- Floor of a 1.1 kg bench instrument; carries its cooler and fan and lets the air out.
- Datum: mid-width on the underside; y rearward, z up, mm.
- Case: inside 105.6 wide at y 10, its sides arcs of about 648 radius; front wall y −74.8, rear wall y 75.8, leaning 1° forward. M3 screws join it at (±29.5, −67.5) from below and through the rear wall at x ±30, z 12.
- Cooler: four standoffs, 7.1 wide, at x ±24, y −18.5 and 60.5. They bring down 37 N, including a push from above.
- Fan: 70 square, centre (0, 21), bore 67, screw holes 61.5 apart, screw heads 8 wide; blows down. Fingers must not reach it.
- Four feet, 17 wide and 10 high, on M3 screws; places free.
- Needed: 4,000 a year.

A flat plate with many holes and one upright edge suits laser cutting and a single bend. I take 2 mm 5052-H32, which bends at an inside radius of 2 mm and is thick enough for self-clinching nuts and standoffs.

The outline follows the front and sides of the case with 0.6 mm of clearance. At the rear a flange 76 mm wide and 19 mm high turns up through 91°, to lie against the leaning wall and take its two screws. On both sides of the flange the plate ends 4 mm short of that wall.

Under the fan, three rings of slots 4.5 mm wide give about 1,700 mm² of outlet and keep fingers out. Four spokes, 4 mm wide, hold the rings, and the metal between rings is 2.5 mm, more than the sheet's thickness.

The feet go near the corners for stability. The rear pair stands at x ±43.5, y 49, where it clears the heads of the fan's screws by 0.5 mm.

The model, in FreeCAD:

```python
"""Base."""

import FreeCAD as App
import Part
from FreeCAD import Vector
from math import asin, cos, pi, radians, sin, tan

WIDTH = 110
FRONT = -77
REAR = 78
WALL, DRAFT = 2.2, 1
BOW_R, BOW_Y = 650, 10  # the sides are arcs in plan, widest at BOW_Y
FRONT_R = 9
BAY_Y = 21
POSTS = [(-29.5, -67.5), (29.5, -67.5)]  # the front screws, up into the case
M3_CLEAR, M4_CLEAR = 3.4, 4.5
PILLARS = [(x, y) for x in (-24, 24) for y in (-39.5, 39.5)]
PILLAR_D = 7.1
FAN_PITCH = 61.5
SHEET, BEND_R, BASE_GAP, CLINCH_D = 2, 2, 0.6, 4.2
FLANGE_W, FLANGE_H, FLANGE_SCREWS = 76, 19, [(-30, 12), (30, 12)]
GRILLE_R, GRILLE_W, GRILLE_WEB = (16, 23, 30), 4.5, 4
FEET = [(way * x, y) for way in (-1, 1) for x, y in ((41, -64), (43.5, 49))]  # the rear pair clears the heads of the fan's screws
LEAN = tan(radians(DRAFT))
FAN_HOLES = [(x * FAN_PITCH / 2, y * FAN_PITCH / 2) for x in (-1, 1) for y in (-1, 1)]
BEND_Y = REAR - WALL - SHEET - BEND_R - (SHEET + BEND_R) * LEAN  # where the base's flange begins to turn up

X, Z = Vector(1, 0, 0), Vector(0, 0, 1)


def arc_slot(r):
    """A round-ended slot along an arc about the origin, in the first quadrant."""
    web = asin((GRILLE_WEB + GRILLE_W) / 2 / r)
    start, middle, end = web, pi / 4, pi / 2 - web
    inner, outer = r - GRILLE_W / 2, r + GRILLE_W / 2

    def polar(radius, angle):
        return Vector(radius * cos(angle), radius * sin(angle), 0)

    start_tip = polar(r, start) + polar(GRILLE_W / 2, start - pi / 2)
    end_tip = polar(r, end) + polar(GRILLE_W / 2, end + pi / 2)
    arcs = [
        Part.Arc(polar(outer, start), polar(outer, middle), polar(outer, end)),
        Part.Arc(polar(outer, end), end_tip, polar(inner, end)),
        Part.Arc(polar(inner, end), polar(inner, middle), polar(inner, start)),
        Part.Arc(polar(inner, start), start_tip, polar(outer, start)),
    ]
    wire = Part.Wire([arc.toShape() for arc in arcs])
    return Part.Face(wire).extrude(Vector(0, 0, SHEET))


def base_flat():
    """The floor of the base, with its holes and the fan's grille."""
    inset = WALL + BASE_GAP
    flat = Part.makeBox(WIDTH, BEND_Y - FRONT - inset, SHEET, Vector(-WIDTH / 2, FRONT + inset, 0))
    for way in (1, -1):
        centre = Vector(way * (WIDTH / 2 - BOW_R), BOW_Y, 0)
        bow = Part.makeCylinder(BOW_R - inset, SHEET, centre)
        bow.rotate(centre, Z, 90)  # keeps the seam off the sides
        flat = flat.common(bow)
    corners = [e for e in flat.Edges if e.BoundBox.ZLength > SHEET / 2]
    flat = flat.makeFillet(FRONT_R - WALL, corners)

    cutters = []
    for spots, d, shift in (
        (FEET, CLINCH_D, 0),
        (POSTS, M3_CLEAR, 0),
        (PILLARS, PILLAR_D, BAY_Y),
        (FAN_HOLES, M4_CLEAR, BAY_Y),
    ):
        for x, y in spots:
            cutters.append(Part.makeCylinder(d / 2, SHEET, Vector(x, y + shift, 0)))
    for r in GRILLE_R:
        for turn in range(4):
            slot = arc_slot(r)
            slot.Placement = App.Placement(Vector(0, BAY_Y, 0), App.Rotation(Z, 90 * turn))
            cutters.append(slot)
    return flat.cut(cutters)


# the flange, bent up from the rear edge
profile = Part.Face(Part.makePolygon([
    Vector(-FLANGE_W / 2, BEND_Y, 0),
    Vector(FLANGE_W / 2, BEND_Y, 0),
    Vector(FLANGE_W / 2, BEND_Y, SHEET),
    Vector(-FLANGE_W / 2, BEND_Y, SHEET),
    Vector(-FLANGE_W / 2, BEND_Y, 0),
]))
bend_axis = Vector(0, BEND_Y, SHEET + BEND_R)
out = Vector(0, 1, LEAN).normalize()
up = Vector(0, -LEAN, 1).normalize()

bend = profile.revolve(bend_axis, X, 90 + DRAFT)
bend_end = profile.copy()
bend_end.rotate(bend_axis, X, 90 + DRAFT)
flange = bend_end.extrude(up * (FLANGE_H - SHEET - BEND_R))

base = base_flat().multiFuse([bend, flange]).removeSplitter()

screw_holes = []
for x, height in FLANGE_SCREWS:
    spot = Vector(x, REAR, 0) - out * WALL + up * height
    screw_holes.append(Part.makeCylinder(CLINCH_D / 2, 4 * SHEET, spot - out * (2 * SHEET), out))

result = base.cut(screw_holes)
Part.show(result)
```
